- A cross frame in a drone's tail. It steadies the inner end of the rear rotor's boom and passes the load to two keels and the skins.
- Datum: chord plane z 0, centreline y 0; the frame stands at x 420.
- Boom: 20 mm tube along x through (0, 0). It also rests in another frame at x 470; the rotor is at x 663.
- Keels: 3 mm plates at y ±75, each with a slot open upward from z -6.
- Skins: inner surfaces supplied. The body there is about 70 mm high in the middle and 48 at y ±170.
- Worst load: 49 N of rotor lift, which presses the boom's inner end down with 49 × 193 / 50 = 189 N.
- Sixty are needed each year, as light as the load allows.

The boom acts as a lever about the frame behind, so this one takes 189 N from a 49 N rotor. Over a 20 mm hole in 3 mm plywood that is 189 / (20 × 3) = 3.2 MPa in bearing, which plywood carries easily. It also bonds well to the skins and keels. Laser cutting gives the curved outline and every slot in one pass without a tool.

The outline follows both skins less 0.14 mm for glue, and swells in the middle to fill the tail's rounded spine. It runs out to y ±170, well past the keels, to spread the load into the skins.

The boom hole is 20.2 mm. Slots 3.2 mm wide rise from the lower edge to z -6 and halve into the keels, so the frame drops in from above and finds its own place. Two windows between y 86 and 158 leave 6 mm rims: the boom's load enters the keels inboard of them.

The model, in build123d:

```python
"""Tail frame, drawn flat: x here is the drone's y, and y its z. The face at z 0 looks forward and stands at the drone's x 418.5."""

import math
from bisect import bisect
from functools import cache
from build123d import *

HALF_SPAN = 1000
JOINT_Y = 375
NOSE_X, LEAD_SWEEP, NOSE_ROUND = -25, 28.5, 6
TAIL_X, TRAIL_SWEEP, TAIL_ROUND, TRAIL_HALF = 505, 13.1, 20, 1.4
TIP_ROWS = [(870, 0), (905, 2), (935, 10), (960, 30), (979, 62), (991, 105), (997, 150), (HALF_SPAN, 205)]  # y, how far the leading edge falls back
WING_ROWS = [(0, 88, 0.43, 0.54, 1.55, 58, 0.32), (65, 85, 0.41, 0.63, 1.7, 53, 0.33), (110, 76, 0.40, 0.71, 1.8, 43, 0.34),
             (160, 58, 0.38, 0.73, 1.8, 31, 0.34), (220, 42, 0.34, 0.67, 1.8, 21, 0.33), (290, 31, 0.28, 0.59, 1.8, 17, 0.31),
             (JOINT_Y, 27, 0.25, 0.52, 1.75, 16, 0.30), (870, 17, 0.27, 0.52, 1.5, 9, 0.30), (935, 14, 0.28, 0.52, 1.4, 7.5, 0.30),
             (979, 8.5, 0.32, 0.52, 1.3, 5, 0.32), (997, 3.5, 0.38, 0.5, 1.2, 2.8, 0.38), (HALF_SPAN, 1.6, 0.4, 0.5, 1.2, 1.6, 0.4)]
BELLY_NOSE, BELLY_REFLEX = 0.5, 1.4
HALF_STATIONS = (5, 12, 23, 41, 65, 88, 110, 135, 160, 190, 222, 256, 290, 325, 360, 390, 410)
BODY_STATIONS = (*(-y for y in HALF_STATIONS[::-1]), 0, *HALF_STATIONS)
CHORD_POINTS = 16
BODY_SKIN = 0.9
BOND = 0.14
STUB_ROUND = (21.4,) * 3
TAIL_ROWS = [(350, 66, 50, 28), (390, 63, 48.5, 27), (420, 57, 44.5, 26), (470, 43, 34.5, 24), (510, 28, 25.5, 22), (530, 22, 21.8, 21.5), (539, *STUB_ROUND), (551, *STUB_ROUND)]
PLY, SLOT_PLAY, RIM = 3, 0.2, 6
KEEL_Y = 75
HALVING_Z = -6
TAIL_FRAME_X = 420
TAIL_FRAME_Y = 170
BOOM_D = 20
SUBTRACT = Mode.SUBTRACT


def cos(a):
    return math.cos(math.radians(a))


def tan(a):
    return math.tan(math.radians(a))


def steps(a, b, n):
    return [a + (b - a) * k / n for k in range(n + 1)]


def between(rows, at):
    """A table's row at any station, on curves that pass through its rows and never overshoot them."""
    rates = [[(v - u) / (b[0] - a[0]) for u, v in zip(a, b)] for a, b in zip(rows, rows[1:])]
    first = rates[0] if rows[0][0] else [1] + [0] * len(rows[0])  # level on the centreline
    slopes = [first, *([2 * p * q / (p + q) if p * q > 0 else 0 for p, q in zip(a, b)] for a, b in zip(rates, rates[1:])), rates[-1]]
    k = min(max(bisect([r[0] for r in rows], at) - 1, 0), len(rows) - 2)
    h = rows[k + 1][0] - rows[k][0]
    t = (at - rows[k][0]) / h
    return [(1 + 2 * t) * (1 - t) ** 2 * a + t * (1 - t) ** 2 * h * p + t * t * (3 - 2 * t) * b + t * t * (t - 1) * h * q
            for a, b, p, q in zip(rows[k], rows[k + 1], slopes[k], slopes[k + 1])][1:]


@cache
def lead(y):
    return NOSE_X + tan(LEAD_SWEEP) * math.hypot(y, NOSE_ROUND) + (between(TIP_ROWS, abs(y))[0] if abs(y) > TIP_ROWS[0][0] else 0)


def trail(y):
    return TAIL_X + tan(TRAIL_SWEEP) * math.hypot(y, TAIL_ROUND)


@cache
def wing_row(y):
    return between(WING_ROWS, abs(y))


def aerofoil(s, high, at, nose, reflex, edge):
    """Height of a reflexed section at the fraction s of its chord."""
    if s < at:
        return high * (1 - (1 - max(s, 0) / at) ** 2) ** nose
    u = (s - at) / (1 - at)
    return edge + (high - edge) * (1 - reflex * u * u + (reflex - 1) * u ** 3)


def height(x, y, side):
    crown, at, nose, reflex, belly, belly_at = wing_row(y)
    shape = (crown, at, nose, reflex) if side > 0 else (belly, belly_at, BELLY_NOSE, BELLY_REFLEX)
    return aerofoil((x - lead(y)) / (trail(y) - lead(y)), *shape, TRAIL_HALF)


def normal(x, y, side, step=0.01):
    dx, dy = height(x + step, y, side) - height(x - step, y, side), height(x, y + step, side) - height(x, y - step, side)
    return Vector(-dx, -dy, 2 * step * side).normalized()


def level(x, y, side, depth=0.0):
    """z of the crown (side 1) or the belly (-1), or of a layer so deep under it."""
    return side * height(x, y, side) - depth / normal(x, y, side).Z


def side_points(y, side, depth):
    """One side of the section at y, from the leading edge aft."""
    a, b = lead(y), trail(y)
    points = [Vector(a + depth * min(math.hypot(1, (lead(y + 0.01) - a) / 0.01), 16), y, 0)]
    for k in range(1, CHORD_POINTS + 1):
        x = a + (b - a) * (1 - cos(90 * k / CHORD_POINTS))
        n = normal(x, y, side)
        reach = depth / max(1 - n.Y ** 2, 0.1)
        x_in = b - depth if k == CHORD_POINTS else max(x - reach * n.X, points[0].X + 0.6 * (x - a))
        points.append(Vector(x_in, y, side * max(height(x, y, side) - reach * abs(n.Z), min(0.35, 0.5 * height(x, y, side)))))
    return points


def curve(points):
    return Edge.make_spline(points, parameters=list(range(len(points))))


def closed(*edges):
    """A wire of these curves, each joined to the next by a line."""
    return Wire([e for a, b in zip(edges, edges[1:] + edges[:1]) for e in (a, Edge.make_line(a @ 1, b @ 0))])


@cache
def hull(depth=0.0):
    """The centre body as a solid, or the room so deep inside it."""
    return Solid.make_loft([closed(curve(side_points(y, 1, depth)[::-1] + side_points(y, -1, depth)[1:])) for y in BODY_STATIONS])


def stub_section(rows, x, depth):
    """Half width, half height and centre of a stub's elliptic section."""
    (w, crown, belly), ahead = between(rows, x), between(rows, x + 0.1)
    w, crown, belly = (v - depth * math.hypot(1, (u - v) / 0.1) for v, u in zip((w, crown, belly), ahead))
    return w, (crown + belly) / 2, (crown - belly) / 2


@cache
def cut_through(across, at, skin):
    """Belly and crown inside the body's skins, less the glue, along a frame or a rib: rows of station and z."""
    cut = hull(skin + BOND).intersect(Plane.YZ.offset(at) if across else Plane.XZ.offset(-at))
    points = [p for edge in cut.edges() if edge.geom_type == GeomType.BSPLINE for p in edge.positions(steps(0, 1, int(edge.length / 2) + 1))]
    return [sorted((p.Y if across else p.X, p.Z) for p in points if side * p.Z > 0) for side in (-1, 1)]


def headroom(across, at, skin, u):
    if at > JOINT_Y and not across:
        return [level(u, at, side, skin + BOND) for side in (-1, 1)]
    pairs = [rows[min(max(bisect(rows, (u,)), 1), len(rows) - 1) - 1:][:2] for rows in cut_through(across, at, skin)]
    return [z0 + (z1 - z0) * (u - u0) / (u1 - u0) for (u0, z0), (u1, z1) in pairs]


def plate_levels(across, at, skin):
    """How far down and up a plate reaches at each station."""
    return lambda u: [pick(zs) for pick, zs in zip((max, min), zip(*(headroom(across, at + d, skin, u) for d in (-PLY / 2, PLY / 2))))]


def frame_levels(x, skin=BODY_SKIN):
    return plate_levels(True, x, skin)


def former(levels, stations):
    """The face between belly and crown."""
    return Face(closed(Edge.make_spline([Vector(u, levels(u)[0]) for u in stations]), Edge.make_spline([Vector(u, levels(u)[1]) for u in stations[::-1]])))


def window(levels, u0, u1, top=100, rim=RIM):
    """A lightening hole that leaves a rim along both skins."""
    (a0, a1), (b0, b1) = [(low + rim, min(high, top) - rim) for low, high in (levels(u0), levels(u1))]
    with BuildSketch() as hole:
        Polygon((u0, a0), (u1, b0), (u1, b1), (u0, a1), align=None)
        fillet(hole.vertices(), min(6, 0.38 * min(a1 - a0, b1 - b0)))
    return hole.sketch


def patch(u, v):
    return Face.make_rect(u[1] - u[0], v[1] - v[0], Plane(((u[0] + u[1]) / 2, (v[0] + v[1]) / 2, 0)))


def slot(u, z0, z1):
    return patch((u - (PLY + SLOT_PLAY) / 2, u + (PLY + SLOT_PLAY) / 2), (z0, z1))


def disc(u, v, d):
    return Face(Wire.make_circle(d / 2, Plane((u, v, 0))))


def plywood(outline, cuts, thick=PLY):
    with BuildPart() as plate:
        with BuildSketch():
            add(outline)
            for cut in cuts:
                add(cut, mode=SUBTRACT)
        extrude(amount=thick)
    return plate.part


def keel_slots():
    return [slot(y, -100, HALVING_Z) for y in (-KEEL_Y, KEEL_Y)]


def tail_former(x, y):
    w, h, z = stub_section(TAIL_ROWS, x + PLY / 2, BODY_SKIN + BOND)
    inside_hull = former(frame_levels(x), steps(-y, y, 24))
    with BuildSketch() as outline:
        add(inside_hull)
        with Locations((0, z)):
            Ellipse(w, h)
    return outline.sketch


levels = frame_levels(TAIL_FRAME_X)

result = plywood(tail_former(TAIL_FRAME_X, TAIL_FRAME_Y), [
    *keel_slots(), disc(0, 0, BOOM_D + SLOT_PLAY), *[window(levels, *u) for u in ((-158, -86), (86, 158))]])
```
